When a robot swings its gripper sideways, the two long rails of the gripper's frame lean over together like the legs of a table. A short member between their front ends has to stiffen them.

- Rails: steel box section, 40 mm high with a 3 mm wall and outer corners rounded to 6 mm, parallel; their inner faces are 260 mm apart.
- The rails end 46 mm in front of a cross beam that lies on top of them. The member must fit within that length and stay within the rails' height.
- Load: 60 N m of bending at each end, in the plane of the rails, reversing with every swing.
- Oil mist; no open pocket where liquid can stand.
- One per gripper, 150 a year.

This member works by keeping its corners square, so it needs stiff joints and a section that resists bending in the plane of the rails. A flat bar on its face would be stiff enough in that plane, but weak in twist and with little edge to weld.

I take square box section, 40 × 40 × 3 mm. It matches the rails' height, so a weld can run all round, and it fits in the 46 mm at their ends. Its section modulus is about 4,700 mm³, so 60 N m gives 13 MPa, low enough for a load that reverses with every swing.

It is S235, sawn square to 260 mm. Along its top and bottom the rails' rounded corners leave a gap, from 0.8 mm at the inside of its wall to 6 mm at the outside; there the weld must fill the groove, where at the front and rear a fillet will do. The rails' sides and the welds shut both of its open ends, so it needs no caps and holds no liquid.

The model, in CadQuery:

```python
"""Gripper tie."""

import cadquery as cq

RAIL = (80, 40)
RAIL_Y = 170
TUBE_WALL = 3


def box_section(width, height, length):
    outer = cq.Workplane("XY").rect(width, height).extrude(length).edges("|Z").fillet(2 * TUBE_WALL)
    bore = (
        cq.Workplane("XY")
        .rect(width - 2 * TUBE_WALL, height - 2 * TUBE_WALL)
        .extrude(length)
        .edges("|Z")
        .fillet(TUBE_WALL)
    )
    return outer.cut(bore)


def make_gripper_tie():
    return box_section(RAIL[1], RAIL[1], 2 * RAIL_Y - RAIL[0])


result = make_gripper_tie()
```
